Left wing of a small aeroplane that also hovers. Millimetres outboard of the joint, behind the root's leading edge, and above the chord plane.
- Root: meets a body section 187 long and 22 thick; a moulded rib caps it, with a band 9 wide round the foam and a lobe on top that reaches 31.5 out. A notch in the lobe, 78 behind, takes the hook of the body's latch.
- Spar: a 12 mm tube out to 156, then 5 mm to 406; axis 60 behind, 4 above.
- Nacelle: 43 wide, centred 93.5 out, gripping the wing back to 78. Its rotor lifts 13 N, 88 ahead of the leading edge. A plywood bearer, 38 along the span x 26 x 1.5, spreads that lift under the wing; it is centred 30 behind, its underside 5.6 below.
- Aileron: hinge starts 113.5 out, 131.5 behind, 3.5 below; 348 long, running 2 degrees forward; 20 degrees each way. A 23 x 9 x 17 servo lies on its line.
- Leads: from a root plug 39 behind to nacelle and servo.
- Lift: 30 N in a pull-out.
- Length: at most 570.
- Material limit: the maker's foam is four times as dense as usual.
- 3,000 a year.

Foam gives a thick, light section in one moulding, but ours is too dense to leave solid. I core the wing to 3.1 mm skins, with two cross ribs between three main bays and webs along the spar. All these cells open downward, so the core draws straight out; a separate panel closes them.

The spar's grooves, the lead channel and the servo's pocket also open downward. A further pocket at the root opens sideways, toward the rib.

The chord tapers from 187 mm at the root to 122 mm at 462 mm out, with a cambered section about 12 % thick throughout. Beyond that the tip curls up toward its trailing corner and ends at 496 mm. Trailing edges are 3 mm thick, so that the foam fills them.

Under the nacelle the surface is sunk 1 mm for the shells, with a window through to the spar, so part of the rotor's load reaches the tube directly. A foam fairing carries on behind the nacelle.

CAD program (CadQuery, mm):

```python
"""Left wing, mirrored from the right one.

The origin is the aeroplane's nose, on the chord plane; x points right, y forward and z up. A station is a distance behind the nose: y = -station.
The brief's datum, the joint at the root's leading edge, lies at x = -103.5, y = -168 on the finished left wing.
"""

import math
import cadquery as cq

GLUE = 0.1  # bond line
DRAFT = 1  # degrees on injection mouldings
WALL = 1.5  # of injection mouldings
SIDES = (1, -1)  # right, left
WING_SKIN, WING_RIB, PANEL_X, PANEL_MARGIN, PANEL_LEDGE, PANEL_Z, PANEL_BAYS = 3.1, 3.1, (222, 562), 15, 2.5, -1.9, 3
ROOT_CORE = ((238, 308), 180)  # stations at the root, and where it ends
JOINT_X, TIP_X, THIN_EDGE = 103.5, 566, 3  # trailing edges 3 thick, so that the foam fills them
ROOT = (JOINT_X, 168, 355, 15.5, 6.5, 0, 0)
TIP_ROWS = [(TIP_X, 198, 320, 8.5, 6, 0, 0), (574, 201, 319, 8.2, 5.7, 0, 1), (582, 208, 318, 7.5, 5, 1, 4), (589, 219, 318, 6.3, 4, 2, 8), (595, 240, 319, 4.5, 3, 6, 12),
            (599, 272, 319, 2.6, 1.8, 11, 15), (600, 296, 315, 1.4, 1.2, 14, 16)]
SPAR_STATION = 228
SPAR_Z = 4
SLEEVE_D = 12
SLEEVE_END = 260
OUTER_SPAR_D, OUTER_SPAR_X = 5, (220, 510)  # a bush holds it in the last 40 of the sleeve, with epoxy
PLUG_STATION = 207
PLUG_FLANGE = 29
PLUG_DEPTH = 11
CHANNEL_W, CHANNEL_TOP = 13, 7.3  # for the leads
LEAD_COVER_SIZE, LEAD_COVER_AT = (63, 19, 0.5), (145, -PLUG_STATION, -6.1)  # it closes their channel
RIB_BAND = 9
FOAM_REACH = 0.93
LATCH_STATION = 246
WING_LOBE = (31.5, 24, 6.5)
WING_RIB_INSETS = (1.9, 1.5)  # of the socket for the foam, at the web and at the lobe's tip
LATCH_PLAY = 0.25
HOOK_W = 9
HOOK_TIP = 11.2
NOTCH_END = 12
RIB_COVE, COVE_REACH = WALL / 2, 0.94  # the radius between a rib's web and its band, and how far along the chord it keeps its size
AILERON_ORIGIN, AILERON_SKEW, AILERON_L = (217, -299.5, -3.5), 2, 348
HINGE_GAP = 0.4
END_GAP = 2
HINGE_LEANS = (5, 17)  # of the fixed and the moving face of the hinge's groove
TAPE_W, TAPE_T = 14, 0.05
FITTING_W, FITTING_WALL, TENON_L = 9, 1.1, 4.5
AILERON_ARM_SUNK = 3.3
SERVO_SIZE, SERVO_AXIS, SERVO_NECK = (23, 9, 17), 5.5, 6  # slim 9 g servo without lugs; it lies on the hinge line and drives the surface directly
ARM_T = 3.5
ARM_HUB = 6
COVER_SIZE = (26, 32, 1)
NACELLE_X = 197
PIVOT_STATION = 90
NACELLE_ROWS = [(8, 18.3, 10, 21), (-10, 20.5, 10.5, 21.5), (-35, 21.5, 12, 21.5), (-70, 21, 13.5, 18.5), (-96, 20, 15.5, 15.5), (-128, 18.2, 19.5, 13), (-158, 16.4, 20, 12)]
NACELLE_END = -156
FAIRING_ROWS = [(NACELLE_END - 0.3, 16.5, 20, 12), (-185, 16.5, 17.5, 11), (-215, 16.5, 12, 10), (-235, 15.5, 7, 7), (-250, 11, 3, 1.5)]
SADDLE_INSET = 1  # the wing is sunk under the nacelle, so that both sides share the shells
BEARER_SIZE = (38, 26, 1.5)
BEARER_AT = (-108, -5.6)
SPAR_SEAT_L = 15
SPAR_WINDOW = 26
NACELLE_SCREWS = [(13, -46, 0), (9, -150, 8)]  # x each side, y, and height at which the bosses meet
HEAD_ROOM = 4.6
SPAR_Y = PIVOT_STATION - SPAR_STATION


def about(middle, size):
    return middle - size / 2, middle + size / 2


def slope(degrees):
    return math.tan(math.radians(degrees))


def polar(radius, degrees):
    return radius * math.cos(math.radians(degrees)), radius * math.sin(math.radians(degrees))


def pad(xs, ys, zs):
    """A block that spans xs, ys and zs."""
    spans = (xs, ys, zs)
    return cq.Workplane("XY", origin=tuple((a + b) / 2 for a, b in spans)).box(*[abs(b - a) for a, b in spans])


def prism(points, zs, plane="XY"):
    """A polygon drawn out between zs."""
    return cq.Workplane(plane).workplane(offset=zs[0]).polyline(points).close().extrude(zs[1] - zs[0])


def groove(middle, d, xs):
    """A round-bottomed groove for a tube along x, open downward."""
    return cq.Workplane("YZ", origin=(xs[0], middle[0], middle[1] - 10)).slot2D(20 + d, d, 90).extrude(xs[1] - xs[0])


def loft(sections, ruled=False):
    return cq.Workplane(obj=cq.Solid.makeLoft(sections, ruled))


def spaced(rows, count):
    """Rows at even steps, on curves that pass through the given ones without overshoot."""
    steps = [math.hypot(b[0] - a[0], max(abs(v - u) for u, v in zip(a[1:], b[1:]))) for a, b in zip(rows, rows[1:])]
    rates = [[(v - u) / h for u, v in zip(a, b)] for a, b, h in zip(rows, rows[1:], steps)]
    slopes = [rates[0], *([2 * p * q / (p + q) if p * q > 0 else 0 for p, q in zip(a, b)] for a, b in zip(rates, rates[1:])), rates[-1]]
    out = []
    for i in range(count):
        s, k = i * sum(steps) / (count - 1), 0
        while k < len(steps) - 1 and s > steps[k]:
            s, k = s - steps[k], k + 1
        t, h = s / steps[k], steps[k]
        out.append(tuple((1 + 2 * t) * (1 - t) ** 2 * a + t * (1 - t) ** 2 * h * p + t * t * (3 - 2 * t) * b + t * t * (t - 1) * h * q
                         for a, b, p, q in zip(rows[k], rows[k + 1], slopes[k], slopes[k + 1])))
    return out


def between(a, b, first):
    """The row on the straight line through rows a and b that starts with first."""
    return tuple(u + (v - u) * (first - a[0]) / (b[0] - a[0]) for u, v in zip(a, b))


def swell(u):
    """NACA four-digit thickness at the fraction u of the chord; 1 at its fullest."""
    return (0.2969 * math.sqrt(u) - 0.126 * u - 0.3516 * u**2 + 0.2843 * u**3 - 0.1036 * u**4) / 0.1


def foil(x, lead, trail, up, down, lead_rise=0, trail_rise=0, inset=0.0, reach=1.0, edge=THIN_EDGE):
    """A wing section across x, as far back as reach of its chord, and inset from the skin."""
    def point(t):
        u = t * t
        half = (up if t > 0 else down) * swell(u) + u * edge / 2 - inset * math.tanh(4 * abs(t))
        return cq.Vector(x, -lead - u * (trail - lead) - inset * (1 - u) ** 20, lead_rise + u * (trail_rise - lead_rise) + math.copysign(half, t))

    points = [point(math.sqrt(reach) * k / 10) for k in range(-10, 11)]
    skin = cq.Edge.makeSpline(points, parameters=list(range(len(points))))
    return cq.Wire.assembleEdges([skin, cq.Edge.makeLine(points[-1], points[0])])


def arch(y, half, high, power=3.6):
    """Points of a full arch across y that rises by high; its legs lean in."""
    lean = slope(2)
    quarter = [(math.cos(a) ** (2 / power), math.sin(a) ** (2 / power)) for a in (math.radians(d) for d in (0, 4, 13, 27, 45, 63, 80))]
    side = [((half - lean * abs(high) * v) * u, high * v) for u, v in quarter]
    return [(x, y, z) for x, z in side] + [(0, y, high)] + [(-x, y, z) for x, z in side[::-1]]


def oval(y, half, top, bottom):
    """A closed section across y."""
    upper, lower = arch(y, half, top), arch(y, half, -bottom)
    points = [cq.Vector(*p) for p in (*lower[7:0:-1], *upper, *lower[-2:6:-1])]
    tangent = cq.Vector(points[1].x, 0, 0)
    return cq.Wire.assembleEdges([cq.Edge.makeSpline(points, tangents=[tangent, tangent], parameters=list(range(len(points))), scale=False)])


def wing_row(x):
    return between(ROOT, TIP_ROWS[0], x)


def wing_skin():
    return loft([foil(*ROOT), foil(*TIP_ROWS[0])], ruled=True).union(loft([foil(*row) for row in spaced(TIP_ROWS, 30)]))


def at_nacelle(body):
    return body.translate((NACELLE_X, -PIVOT_STATION, 0))


def at_hinge(body):
    return body.rotate((0, 0, 0), (0, 0, 1), AILERON_SKEW).translate(AILERON_ORIGIN)


def rib_outline(lobe, grow):
    """The band round the root and the lobe on top of it, seen from above."""
    reach, foot, tip = lobe
    band, end = JOINT_X + RIB_BAND + grow, JOINT_X + reach + grow
    corners = [(x, -LATCH_STATION + side * (half + grow)) for side, x, half in ((1, band - 1, foot), (1, end, tip), (-1, end, tip), (-1, band - 1, foot))]
    top = prism(corners, (5, 30)).edges("|Z and >X").fillet(8)
    return pad((JOINT_X - 1, band), (-ROOT[1] + 30, -ROOT[2] - 30), (-30, 30)).union(top)


def hook_box(grow):
    """What hangs under the wing rib's lobe, round the hook's notch."""
    width, bottom, top = HOOK_W + 2 * (LATCH_PLAY + WALL + grow) + 0.5, HOOK_TIP - 0.3 - WALL - grow, 25
    return (
        cq.Workplane("YZ", origin=(JOINT_X, -LATCH_STATION, (bottom + top) / 2))
        .rect(width, top - bottom)
        .extrude(NOTCH_END + WALL + grow, taper=DRAFT)
    )


def cove(row, inset, reach):
    """Sections that round a rib's room off, from its web at row's x, the way of its band."""
    arc, short = [polar(1, angle) for angle in (0, 20, 40, 60, 80)], min(reach, COVE_REACH)
    full = arc[-1][1]
    return [foil(row[0] + RIB_COVE * (1 - u), *row[1:], inset=inset + RIB_COVE * (full - v), reach=short + (reach - short) * v / full) for u, v in arc]


def wing_rib_room(less, reach):
    """The root section, rounded where it meets the web, and opening a little toward the wing."""
    inner, outer = (inset + less for inset in WING_RIB_INSETS)
    edge = cove((JOINT_X + WALL + less, *ROOT[1:]), inner, reach)
    return loft(edge).union(loft([edge[-1], foil(JOINT_X + WING_LOBE[0] + 2, *ROOT[1:], inset=outer, reach=reach)], ruled=True))


def behind_hinge(xs, lean, gap):
    """All that lies behind one face of the hinge's groove; lean and gap are + ahead of the hinge."""
    return prism([(gap, -20), (gap, 0), (gap + 30 * slope(lean), 30), (-80, 30), (-80, -20)], xs, "YZ")


def tape_land(xs):
    return pad(xs, about(0, TAPE_W + 1), (TAPE_T / 2, -5))


def servo_face(sunk):
    """Where the top of a servo's case lies along the hinge."""
    return sunk - ARM_T - SERVO_NECK


def servo_pocket(sunk):
    """Open downward: room for the case, its neck and the fitting's hub."""
    face, (length, thick, high) = servo_face(sunk), SERVO_SIZE
    case = pad((face + GLUE, face - high - GLUE), (-SERVO_AXIS - GLUE, length - SERVO_AXIS + GLUE), (thick / 2 + GLUE, -thick / 2 - GLUE))
    return case.union(groove((0, 0), ARM_HUB + 2 * FITTING_WALL + 1, (face, FITTING_W - TENON_L + 1)))


def saddle():
    """The wing's section where a nacelle grips it, in the nacelle's frame."""
    row = wing_row(NACELLE_X + NACELLE_ROWS[2][1])
    section = foil(-40, row[1] - PIVOT_STATION, row[2] - PIVOT_STATION, *row[3:], inset=SADDLE_INSET, reach=0.8)
    return cq.Workplane(obj=cq.Solid.extrudeLinear(section, [], cq.Vector(80, 0, 0)))


def bearer_room(grow):
    """The bearer's place, in the nacelle's frame."""
    (width, length, thick), (y, z) = BEARER_SIZE, BEARER_AT
    return about(0, width + 2 * grow), about(y, length + 2 * grow), (z, z + thick + grow)


def panel_corners(less):
    """The lower skin's insert, from behind the leading edge to ahead of the aileron's hinge."""
    ends = PANEL_X[0] + less, PANEL_X[1] - less
    hinge = lambda x: AILERON_ORIGIN[1] + (x - AILERON_ORIGIN[0]) * slope(AILERON_SKEW)
    return [(x, -wing_row(x)[1] - PANEL_MARGIN - less) for x in ends] + [(x, hinge(x) + TAPE_W / 2 + 3.5 + less) for x in ends[::-1]]


def wing_cells():
    """Open downward, between the ribs and on both sides of the spar's web."""
    cells = (
        prism(panel_corners(PANEL_LEDGE), (PANEL_Z - 1, 20))
        .cut(pad((PANEL_X[0], OUTER_SPAR_X[1] + 4), about(-SPAR_STATION, OUTER_SPAR_D + 2 * WING_SKIN), (-20, 20)))
        .cut(pad((PANEL_X[0], SLEEVE_END + 4), about(-SPAR_STATION, SLEEVE_D + 2 * WING_SKIN), (-20, 20)))
    )
    for k in range(1, PANEL_BAYS):
        cells = cells.cut(pad(about(PANEL_X[0] + k * (PANEL_X[1] - PANEL_X[0]) / PANEL_BAYS, WING_RIB), (0, -2 * ROOT[2]), (-20, 20)))
    return cells.intersect(loft([foil(*row[:4], 12, inset=WING_SKIN, reach=0.8) for row in (ROOT, TIP_ROWS[0])], ruled=True))


def root_core():
    (front, rear), end = ROOT_CORE
    return (
        loft([foil(*wing_row(x), inset=WING_SKIN + 1.7, reach=0.85) for x in (JOINT_X, end)], ruled=True)
        .intersect(prism([(JOINT_X, -front), (end, -front - 2), (end, -rear + 2), (JOINT_X, -rear)], (-20, 20)))
        .cut(pad((JOINT_X, end), about(-LATCH_STATION, HOOK_W + 2 * (WALL + WING_SKIN + 1)), (HOOK_TIP - WALL - WING_SKIN - 0.5, 20)))  # under the latch
    )


def make_nacelle_seat():
    x, y, _ = NACELLE_SCREWS[1]
    xs, ys, (_, top) = bearer_room(GLUE)
    outline = [(side * (half + 0.3), min(max(back, NACELLE_END - 0.3), 0)) for side in SIDES for back, half, *_ in NACELLE_ROWS[2:][::side]]
    screws = cq.Workplane("XY", origin=(0, 0, -30)).pushPoints([(side * x, y) for side in SIDES]).circle((HEAD_ROOM + 3.6) / 2).extrude(60)
    return (
        prism(outline, (-30, 30))
        .cut(saddle())
        .union(screws)
        .union(pad(about(0, SPAR_WINDOW), (SPAR_Y + SPAR_SEAT_L / 2 + 1, y), (-30, 30)))
        .union(pad(xs, ys, (top, -30)))
    )


def make_right_wing():
    rib_seat = rib_outline(WING_LOBE, GLUE).cut(wing_rib_room(GLUE, FOAM_REACH)).union(hook_box(GLUE))
    fairing = loft([oval(*row) for row in spaced(FAIRING_ROWS, 16)])
    face = servo_face(AILERON_ARM_SUNK)
    servo_cover = pad((face + 7, face + 1 - COVER_SIZE[0] - 1), about(SERVO_SIZE[0] / 2 - SERVO_AXIS, COVER_SIZE[1] + 1), (-SERVO_SIZE[1] / 2, -20))
    channel = [(JOINT_X, -PLUG_STATION - CHANNEL_W / 2), (NACELLE_X - 14, -PLUG_STATION - CHANNEL_W / 2), (NACELLE_X - 6, -SPAR_STATION), (NACELLE_X + 8, -SPAR_STATION), (NACELLE_X + 8, -ROOT[1]),
               (NACELLE_X - 6, -ROOT[1]), (NACELLE_X - 6, -PLUG_STATION + 14), (NACELLE_X - 14, -PLUG_STATION + CHANNEL_W / 2), (JOINT_X, -PLUG_STATION + CHANNEL_W / 2)]
    return (
        wing_skin()
        .cut(rib_seat)
        .cut(at_nacelle(make_nacelle_seat()))
        .union(at_nacelle(fairing))
        .cut(at_hinge(behind_hinge((-END_GAP, AILERON_L + END_GAP), HINGE_LEANS[0], HINGE_GAP)))
        .cut(at_hinge(tape_land((0, AILERON_L))))
        .cut(at_hinge(servo_pocket(AILERON_ARM_SUNK)))
        .cut(at_hinge(servo_cover))
        .cut(prism(panel_corners(0), (PANEL_Z, -20)).edges("|Z").fillet(4))
        .cut(wing_cells())
        .cut(root_core())
        .cut(groove((-SPAR_STATION, SPAR_Z), SLEEVE_D + 2 * GLUE, (JOINT_X, SLEEVE_END + 0.5)))
        .cut(groove((-SPAR_STATION, SPAR_Z), OUTER_SPAR_D + 2 * GLUE, (SLEEVE_END, OUTER_SPAR_X[1] + 0.5)))
        .cut(pad((JOINT_X, JOINT_X + PLUG_DEPTH + 4), (-PLUG_STATION + PLUG_FLANGE / 2 + 0.5, -SPAR_STATION), (-20, CHANNEL_TOP)))
        .cut(prism(channel, (CHANNEL_TOP, -20)))
        .cut(pad((NACELLE_X - 6, NACELLE_X + 8), (-ROOT[1], -PLUG_STATION + 8), (0, 20)))  # inside the nacelle the channel is open above
        .cut(pad(about(NACELLE_X, 4), (-SPAR_STATION, AILERON_ORIGIN[1] + 10), (-1, -20)))  # for the aileron servo's lead
        .cut(pad(about(LEAD_COVER_AT[0], LEAD_COVER_SIZE[0] + 1), about(LEAD_COVER_AT[1], LEAD_COVER_SIZE[1] + 1), (LEAD_COVER_AT[2] + LEAD_COVER_SIZE[2], -20)))
    )


piece = make_right_wing()

result = piece.mirror("YZ")
```
